An antenna arm has to go into its hub by hand, hundreds of times, and make a good radio contact each time. You design the piece between the two.

Datum: the inner end of the arm's tube. The tube is 8 mm outside with a 6.2 mm socket, 24 mm deep. Toward the hub, its socket's mouth is 1 mm away: 8 H7, reamed 10.5 mm deep in a 7.8 mm hole, which is drilled 11 mm deep before its 118° conical floor begins. That floor is the contact and must stay dry. Behind it an M5 thread runs out into a well 20 mm from the datum, which a sealed cover keeps dry. A 6 × 1 mm O-ring is available as the seal.

Someone will lift the antenna by the arm: 10 N across it, 267.5 mm out from the datum. The hub is aluminium, and it is used in the rain.

A stud alone can't take the lift: about 2,690 N mm on the 4 mm core of an M5 thread is some 420 MPa. So bending and pulling are split. A 7.96 mm shank, 11 mm long, carries the bending in the reamed socket, and the stud only draws a cone onto the floor. The shank is already 3 mm in when the thread takes hold, so the arm can't start crooked.

Stainless 303 is strong and turns cleanly. Shank, cone and stud are cut in one chucking, so they share an axis. A half-round relief, 3.8 mm across, ends the thread without a sharp corner.

A groove of 6.4 mm squeezes the O-ring by 20 %, which seals the contact and brakes the thread. On the tube's side a 16 mm spigot is knurled to 6.25 mm over 8 mm, to bite into the aluminium. It is drilled out to 3.5 mm, but solid at its root, where the lift gives 126 MPa.

The part in CadQuery (millimetres):

```python
"""Arm plug. The tube ends at z = 0. Its shank is in the socket before the stud takes hold, and its cone makes the contact."""

import math
import cadquery as cq

hub_d = 50
lead_in = 0.5
drill_angle, jig_drill_angle = 140, 118
ream_stock = 0.2
tube_d = 8
glue_gap = 0.1  # a side
tube_spigot_d = 6
tube_socket_d = tube_spigot_d + 2 * glue_gap  # drilled, since a drawn bore strays by 0.2
knurl_d, knurl_len, knurl_lead = tube_socket_d + 0.05, 8, 1  # a spigot's raised teeth bite into the tube's bare socket, sealed in the glue
socket_depth = 11
socket_drill = tube_d - ream_stock  # its point leaves the cone on which a plug seats
plug_r, plug_len, plug_play = 26, 16, 0.04
plug_shank, plug_nose_d = 11, 7
plug_d = tube_d - plug_play
plug_hollow_d, plug_hollow_depth = 3.5, 14
stud, stud_len, stud_relief_w = 5, 7, 1.2  # the relief is half round
stud_relief_d = stud - stud_relief_w
arm_cord = 1
arm_gland_d, arm_gland_w, arm_gland_at = 6.4, 1.4, 4.5


def tan(angle):
    return math.tan(math.radians(angle))


def drill_tip(d, angle=drill_angle):
    return d / 2 / tan(angle / 2)


stud_root, plug_nose = (hub_d / 2 - socket_depth - plug_r - drill_tip(socket_drill - d, jig_drill_angle) for d in (stud, plug_nose_d))


def blind_hole(d, depth, angle=drill_angle):
    """Drilled toward -z from the origin, ending in the drill's point."""
    return (
        cq.Workplane("XZ")
        .polyline([(0, 0), (d / 2, 0), (d / 2, -depth), (0, -depth - drill_tip(d, angle))])
        .close()
        .revolve(360, (0, 0, 0), (0, 1, 0))
    )


def knurled_spigot(shoulder, end):
    """Is pressed and bonded into a tube's socket."""
    knurl_end = shoulder + knurl_len
    return (
        cq.Workplane("XZ")
        .polyline([(0, shoulder), (knurl_d / 2, shoulder), (knurl_d / 2, knurl_end),
                   (tube_spigot_d / 2, knurl_end + knurl_lead), (tube_spigot_d / 2, end), (0, end)])
        .close()
        .revolve(360, (0, 0, 0), (0, 1, 0))
        .faces(">Z").edges().chamfer(lead_in)
    )


thread_end, tip = stud_root - stud_relief_w, stud_root - stud_len
plug = (
    cq.Workplane("XZ")
    .moveTo(0, tip)
    .lineTo(stud / 2, tip)
    .lineTo(stud / 2, thread_end)
    .threePointArc((stud_relief_d / 2, stud_root - stud_relief_w / 2), (stud / 2, stud_root))
    .lineTo(plug_nose_d / 2, plug_nose)
    .lineTo(plug_d / 2, -plug_shank)
    .lineTo(plug_d / 2, 0)
    .lineTo(0, 0)
    .close()
    .revolve(360, (0, 0, 0), (0, 1, 0))
    .faces("<Z").edges().chamfer(lead_in)
)
gland = (
    cq.Workplane("XY", origin=(0, 0, -arm_gland_at - arm_gland_w / 2))
    .circle(arm_gland_d / 2 + arm_cord)
    .circle(arm_gland_d / 2)
    .extrude(arm_gland_w)
)
plug = (
    plug.cut(gland)
    .union(knurled_spigot(0, plug_len))
    .cut(blind_hole(plug_hollow_d, plug_hollow_depth).translate((0, 0, plug_len)))
)

result = plug
```
